This link keeps a palletizing robot's tool level by tying a lever at the elbow to the wrist. It joins two parallel pins 1,025 mm apart. The pins point towards each other from two boss faces whose planes are 60 mm apart, one at each end. From its own boss face, each pin has a 40 mm seal land up to 9 mm out, then two taper bearings 30 × 55 × 17 with 3 mm between them. A lock nut 45 mm across holds them, and the pin ends 54 mm out. The link must hold their outer rings and keep grease in and carton dust out. With full load at rest it is pulled with up to 3.6 kN; allow 7.2 kN, push or pull, for starts and stops. Stretch shows directly as tilt of the load. We build 800 a year.

Push over a metre of length makes this a strut, so stiffness counts for more than strength. Ductile iron cast lying flat gives eyes and shank in one piece, with a riser on each eye to feed it.

The shank is 28 × 38 mm in the middle. A flute 4 mm deep along each side takes out metal where it adds least to vertical stiffness and leaves about 900 mm². At 7.2 kN that is 8 MPa and 0.05 mm of shortening. It would buckle sideways at about 70 kN, nearly ten times the load.

The eyes are 88 mm across and 56 mm wide, which leaves 2 mm to each boss plane. They are bored from both sides to a 3 mm lip that the two outer rings rest against. One side also takes the shaft seal, the other a 72 mm pressed cap. The caps lie on opposite sides at the two ends, as the pins enter from opposite sides.

The part in build123d (millimetres):

```python
"""Upper link. x runs from the elbow's pin to the wrist's, y along the pins from the link's middle plane, z up.

The elbow's boss face lies at y = -30, the wrist's at y = 30.
"""

import math
from collections import namedtuple
from build123d import *

Holes = namedtuple("Holes", "name kind face d depth spots pitch", defaults=[None])
COARSE = {3: 0.5, 4: 0.7, 5: 0.8, 6: 1, 8: 1.25, 10: 1.5, 12: 1.75, 16: 2, 24: 3}
WAYS = {"+X": (1, 0, 0), "-X": (-1, 0, 0), "+Y": (0, 1, 0), "-Y": (0, -1, 0), "+Z": (0, 0, 1), "-Z": (0, 0, -1)}
UPPER_ARM = 1025
DRAFT = 1.5
LEAD_IN = 0.8
SEAT_FIT = 0.04
DRILL_POINT, TAP_RUN_OUT = 140, 3  # degrees; pitches drilled beyond a thread
SUNK_HEAD = {10: 22.4, 12: 26.9}  # ISO 10642
LINK_BEARING = (30, 55, 17)
SMALL_CAP = (72, 7)
LINK_EYE_R, LINK_EYE_HALF, LINK_GAP, LINK_COLLAR, LINK_LIP = 44, 28, 2, 9, 3
UPPER_LINK_END = [(0, -22, 22, -39, 39, 8), (65, -17, 17, -28, 28, 7), (150, -14, 14, -19, 19, 6), (300, -14, 14, -19, 19, 6)]
UPPER_LINK_FLUTE = [(120, 0, 8), (UPPER_ARM - 120, 0, 8)]


def link_eye(x, s):
    """The seats of a link's eye whose cap is on side s."""
    cap, root = ("+Y", "-Y")[::s]
    inner = LINK_COLLAR - LINK_GAP + LINK_BEARING[2]
    outer = 2 * LINK_EYE_HALF - inner - LINK_LIP
    return [Holes("cap seat", "bore", cap, SMALL_CAP[0] - SEAT_FIT, SMALL_CAP[1], [(x, s * LINK_EYE_HALF, 0)]),
            Holes("outer bearing seat", "bore", cap, LINK_BEARING[1] - SEAT_FIT, outer - SMALL_CAP[1], [(x, s * (LINK_EYE_HALF - SMALL_CAP[1]), 0)]),
            Holes("lip", "bore", cap, 49, LINK_LIP + 1, [(x, s * (LINK_EYE_HALF - outer), 0)]),
            Holes("inner bearing seat", "bore", root, LINK_BEARING[1] - SEAT_FIT, inner, [(x, -s * LINK_EYE_HALF, 0)])]


UPPER_LINK_HOLES = link_eye(0, 1) + link_eye(UPPER_ARM, -1)


def belt(circles, level=0.0, inset=0.0, axis="z"):
    """The closed wire round these circles, square to the axis, drawn in by inset."""
    def point(circle, angle):
        u, v = circle[0] + (circle[2] - inset) * math.cos(angle), circle[1] + (circle[2] - inset) * math.sin(angle)
        return {"x": (level, u, v), "y": (u, level, v), "z": (u, v, level)}[axis]

    if len(circles) == 1:
        return Wire([Edge.make_three_point_arc(*(point(circles[0], 1 + math.pi * (half + k / 2)) for k in range(3))) for half in (0, 1)])
    pairs = list(zip(circles, circles[1:] + circles[:1]))
    normals = [math.atan2(b[1] - a[1], b[0] - a[0]) - math.acos((a[2] - b[2]) / math.dist(a[:2], b[:2])) for a, b in pairs]
    edges = []
    for k, (a, b) in enumerate(pairs):
        sweep_angle = (normals[k] - normals[k - 1]) % math.tau - (math.tau if a[2] < 0 else 0)
        edges.append(Edge.make_three_point_arc(point(a, normals[k - 1]), point(a, normals[k - 1] + sweep_angle / 2), point(a, normals[k])))
        edges.append(Edge.make_line(point(a, normals[k]), point(b, normals[k])))
    return Wire(edges)


def grown(circles, by):
    return [(u, v, r + by) for u, v, r in circles]


def slab(circles, low, high, axis="y", parting=0.0, edge=4.0, draft=DRAFT):
    """A cast boss, plate or pocket: the outline, drafted away from the parting, with its far edges rounded."""
    widest = min(max(parting, low), high)
    levels = sorted({low, widest, high})
    solid = Solid.make_loft([belt(circles, w, abs(w - widest) * math.tan(math.radians(draft)), axis) for w in levels], ruled=True)
    k = "xyz".index(axis)
    far = [e for e in solid.edges() for w in levels if w != widest and all(abs(tuple(e @ t)[k] - w) < 1e-4 for t in (0, 1))]
    return solid.fillet(edge, far) if edge else solid


def section(x, y0, y1, z0, z1, r, pull):
    """A rounded oblong across x whose flanks lean in from the parting by the draft."""
    a0, a1, b0, b1 = (y0, y1, z0, z1) if pull == "y" else (z0, z1, y0, y1)
    lean = math.radians(DRAFT)
    place = lambda a, b: Vector(x, a, b) if pull == "y" else Vector(x, b, a)
    corners = []
    for a, b, sa, sb in ((a1, b0, 1, -1), (a1, b1, 1, 1), (a0, b1, -1, 1), (a0, b0, -1, -1)):
        ca = a - sa * r
        cb = b - sb * (abs(ca) * math.tan(lean) + r / math.cos(lean))
        turns = [(math.pi / 2 - lean) * f for f in (0, 0.5, 1)][::sa * sb]
        corners.append([place(ca + sa * r * math.cos(t), cb + sb * r * math.sin(t)) for t in turns])
    edges = []
    for start, first, second, end in ((place(0, b0), *corners[:2], place(0, b1)), (place(0, b1), *corners[2:], place(0, b0))):
        edges += [Edge.make_line(start, first[0]), Edge.make_three_point_arc(*first), Edge.make_line(first[2], second[0]), Edge.make_three_point_arc(*second), Edge.make_line(second[2], end)]
    return Wire(edges)


def limb(rows, pull="y", step=25):
    """A smooth solid along x, lofted through even sections on curves that pass through the rows."""
    rates = [[(v - u) / (b[0] - a[0]) for u, v in zip(a, b)] for a, b in zip(rows, rows[1:])]
    slopes = [rates[0], *([2 * p * q / (p + q) if p * q > 0 else 0 for p, q in zip(a, b)] for a, b in zip(rates, rates[1:])), rates[-1]]
    count, wires = round((rows[-1][0] - rows[0][0]) / step), []
    for i in range(count + 1):
        x = rows[0][0] + (rows[-1][0] - rows[0][0]) * i / count
        k = max(j for j in range(len(rows) - 1) if rows[j][0] <= x + 1e-9)
        h = rows[k + 1][0] - rows[k][0]
        t = (x - rows[k][0]) / h
        row = [(1 + 2 * t) * (1 - t) ** 2 * a + t * (1 - t) ** 2 * h * p + t * t * (3 - 2 * t) * b + t * t * (t - 1) * h * q for a, b, p, q in zip(rows[k], rows[k + 1], slopes[k], slopes[k + 1])]
        wires.append(section(*row, pull))
    return Solid.make_loft(wires)


def end_to_end(rows, length):
    return rows + [(length - row[0], *row[1:]) for row in rows[::-1]]


def turned(profile):
    return Solid.revolve(Face(Wire.make_polygon([(r, 0, z) for r, z in profile])), 360, Axis.Z)


def drill_size(holes):
    """Diameter and depth of the drill that goes first."""
    if holes.kind == "tap":
        pitch = holes.pitch or COARSE[holes.d]
        return round((holes.d - pitch) * 10 + 0.01) / 10, holes.depth + TAP_RUN_OUT * pitch
    return (holes.d - 0.2, holes.depth + 0.6) if holes.kind == "ream" else (holes.d, holes.depth)


def machine(groups):
    """Cuts these holes in the part that is being built."""
    tools = []
    for holes in groups:
        r = holes.d / 2
        if holes.kind == "bore":
            profile = [(r + LEAD_IN, 0), (r, -LEAD_IN), (r, -holes.depth), (0, -holes.depth)]
        elif holes.kind == "spot":
            profile = [(r, 0), (r, -holes.depth), (0, -holes.depth)]
        elif holes.kind == "sunk":
            head = SUNK_HEAD[holes.d - 1] / 2
            profile = [(head, 0), (r, r - head), (r, -holes.depth), (0, -holes.depth)]
        else:
            d, depth = drill_size(holes)
            pilot = [(d / 2, -holes.depth), (d / 2, -depth)] if d < holes.d else []
            profile = [(r, 0), (r, -holes.depth), *pilot, (0, -depth - d / 2 / math.tan(math.radians(DRILL_POINT / 2)))]
        tool = turned([(0, 0), *profile])
        tools += [Plane(spot, z_dir=WAYS[holes.face]).location * tool for spot in holes.spots]
    add(tools, mode=Mode.SUBTRACT, clean=False)


def bar_casting(end, length, eye_r, eye_half, stock):
    with BuildPart() as bar:
        add(limb(end_to_end(end, length), step=38))
        add([slab([(x, 0, eye_r)], -eye_half - stock, eye_half + stock, edge=0) for x in (0, length)])
    return bar.part


def upper_link_casting(stock=0):
    with BuildPart() as link:
        add(bar_casting(UPPER_LINK_END, UPPER_ARM, LINK_EYE_R, LINK_EYE_HALF, stock))
        add([slab(grown(UPPER_LINK_FLUTE, 2), *sorted((s * 10, s * 20)), parting=s * 30, edge=3, draft=15) for s in (1, -1)], mode=Mode.SUBTRACT)
    return link.part


with BuildPart() as link:
    add(upper_link_casting())
    machine(UPPER_LINK_HOLES)

result = link.part
```
